The front of a server's drive carrier holds a lever and a release button. Measure x rearwards from the rack posts, y and z from the front's middle.

- The bay is 71.4 wide and 17.1 high.
- The lever, 13.6 high, turns on a vertical 2.5 mm pin at x 7.5, y 25; its hub needs z ±5.7. It opens 40 degrees and must stop there, its flank then at x 8.5. Its heel, 6 high, swings back past y 26 to x 16.
- The button slides on a like pin at x 8.7, y -18.7. Its spring needs a wall at y -33.7.
- The steel carrier, its face at x 21, bolts on with 2.2 mm tapping screws, y ±23, z 0. A 0.15 earth spring is clamped between, so the moulding ends at x 20.85. The spring's arms reach forward to x 14, outside y ±34.2.
- Two 2 mm lenses press in at y -31.4, z ±4.8.

A 100 N pull puts 125 N rearwards on the lever's pin. An open lever takes 45 N, 42 mm from its pin. Cooling air passes through. Flame class V-0; 36,000 a year.

So many seats in so little room call for a moulding, and 36,000 a year pay for the tool. PC-ABS V0 is tough enough for the pulls.

The body is 70.2 x 16.8 with 1.4 mm walls, leaving 0.6 a side in the bay. A cross web at x 11.7 parts the lever's space from the rear box, which is only 68.4 wide to clear the earth spring's arms. Three windows, 10.8 x 12.4, let the air through it. The hinge side is open in front, and a further window lets the heel swing back.

Blocks above and below the hub thicken the pin's seats. The pin bears on about 2 x 2.3 x 2.5 = 11.5 mm², so 125 N gives 11 MPa. Two more blocks end at x 8.5, where the open lever's flank lands. They meet it about 8 mm from the pin, so 45 N presses on them with 45 x 42 / 8 = 236 N. The flank covers about 2 x 1.1 x 3.9 = 8.6 mm² of them, which makes 27 MPa. The pin is then pulled forwards with up to 236 + 45 = 281 N, or 24 MPa on its seats: this, not the 125 N, is their worst load. PC-ABS yields at about 50 MPa, so both hold.

Pin holes are 2.46, a press fit. They run across the mould's opening direction and need a slide. Bosses of 4.8 mm with 1.8 mm holes take the screws.

The part in FreeCAD (millimetres):

```python
"""Bezel."""

import math

import FreeCAD as App
import Part
from FreeCAD import Vector

TRAY_H = 16.8
SPRING_T = 0.15
BEZEL_W, BEZEL_H, BEZEL_D, BEZEL_WALL, WEB_X = 70.2, TRAY_H, 21, 1.4, 11.7
BEZEL_BOX = 68.4
BEZEL_SCREW_Y, DRAFT = 23, 0.6
PIVOT = (7.5, 25)
NOSE_X = 8.5
HEEL_H = 6
HEEL_WINDOW = (26, 16.2)
HUB_R = 3
SEAT_Z = 5.7
BUTTON_PIN = (8.7, -18.7)
TRAY_PIN_HOLE = 2.46
LENS_Y = -31.4
LENS_Z = 4.8
LENS_D = 2

REAR = Vector(1, 0, 0)


def rounds(x, points, d, depth, taper):
    """Drafted round bosses, narrowing along the depth."""
    inset = depth * math.tan(math.radians(taper))
    return [Part.makeCone(d / 2, d / 2 - inset, depth, Vector(x, y, z), REAR) for y, z in points]


def pads(x, points, length, width, depth, taper):
    """Drafted rectangular blocks, narrowing along the depth if taper > 0."""
    inset = abs(depth) * math.tan(math.radians(taper))
    y1, z1 = length / 2, width / 2
    y2, z2 = y1 - inset, z1 - inset
    if depth < 0:
        x, y1, z1, y2, z2 = x + depth, y2, z2, y1, z1
    pad = Part.makeWedge(-z1, 0, -y1, -y2, -z2, z1, abs(depth), y1, y2, z2)
    # the wedge's x, y, z run along z, x, y of the part
    pad.Placement = App.Placement(Vector(x, 0, 0), App.Rotation(Vector(1, 1, 1), -120))
    return [pad.translated(Vector(0, y, z)) for y, z in points]


def heel_room():
    y, x = HEEL_WINDOW
    return pads(x, [(y + 6, 0)], 12, HEEL_H + 0.6, -5, -DRAFT)


back, end, (px, py) = WEB_X + BEZEL_WALL, BEZEL_D - SPRING_T, PIVOT
inner_h, seat = BEZEL_H - 2 * BEZEL_WALL, BEZEL_H / 2 - 0.5 - SEAT_Z
bosses, seats = [(-BEZEL_SCREW_Y, 0), (BEZEL_SCREW_Y, 0)], (-SEAT_Z - seat / 2, SEAT_Z + seat / 2)

bezel = pads(WEB_X, [(0, 0)], BEZEL_W, BEZEL_H, -WEB_X, DRAFT)[0]
bezel = bezel.fuse(pads(WEB_X, [(0, 0)], BEZEL_BOX, BEZEL_H, end - WEB_X, DRAFT))
bezel = bezel.cut(pads(WEB_X, [(BEZEL_WALL, 0)], BEZEL_W, inner_h, -WEB_X, -DRAFT))  # open at the hinge
bezel = bezel.cut(pads(0, [(BEZEL_WALL, 0)], BEZEL_W, inner_h + 1.4, 0.8, 45))  # leads the lever in
bezel = bezel.cut(pads(back, [(0, 0)], BEZEL_BOX - 2 * BEZEL_WALL, inner_h, end - back, -DRAFT))
bezel = bezel.fuse(pads(WEB_X, [(py, z) for z in seats], 7, seat, px - HUB_R - WEB_X, DRAFT))  # seats for the pivot pin
bezel = bezel.fuse(pads(WEB_X, [(py + 6.4, z) for z in seats], 7, seat, NOSE_X - WEB_X, DRAFT))  # the open lever's nose lies on these
bezel = bezel.fuse(rounds(back, bosses, 4.8, end - back, DRAFT))
bezel = bezel.cut([Part.makeCylinder(1.8 / 2, 7.4, Vector(end, y, z), -REAR) for y, z in bosses])
bezel = bezel.cut(
    [
        Part.makeBox(BEZEL_WALL, 10.8, inner_h - 1.6, Vector(WEB_X, y - 10.8 / 2, -(inner_h - 1.6) / 2))
        for y in (2.5 - 12, 2.5, 2.5 + 12)
    ]
)
bezel = bezel.cut(heel_room())
bezel = bezel.cut(
    [
        Part.makeCylinder((LENS_D - 0.09) / 2, 2 * BEZEL_WALL, Vector(WEB_X - BEZEL_WALL, LENS_Y, z), REAR)
        for z in (-LENS_Z, LENS_Z)
    ]
)
bezel = bezel.cut(
    [Part.makeCylinder(TRAY_PIN_HOLE / 2, 2 * BEZEL_H, Vector(x, y, -BEZEL_H)) for x, y in (PIVOT, BUTTON_PIN)]
)

result = bezel.removeSplitter()
Part.show(result)
```
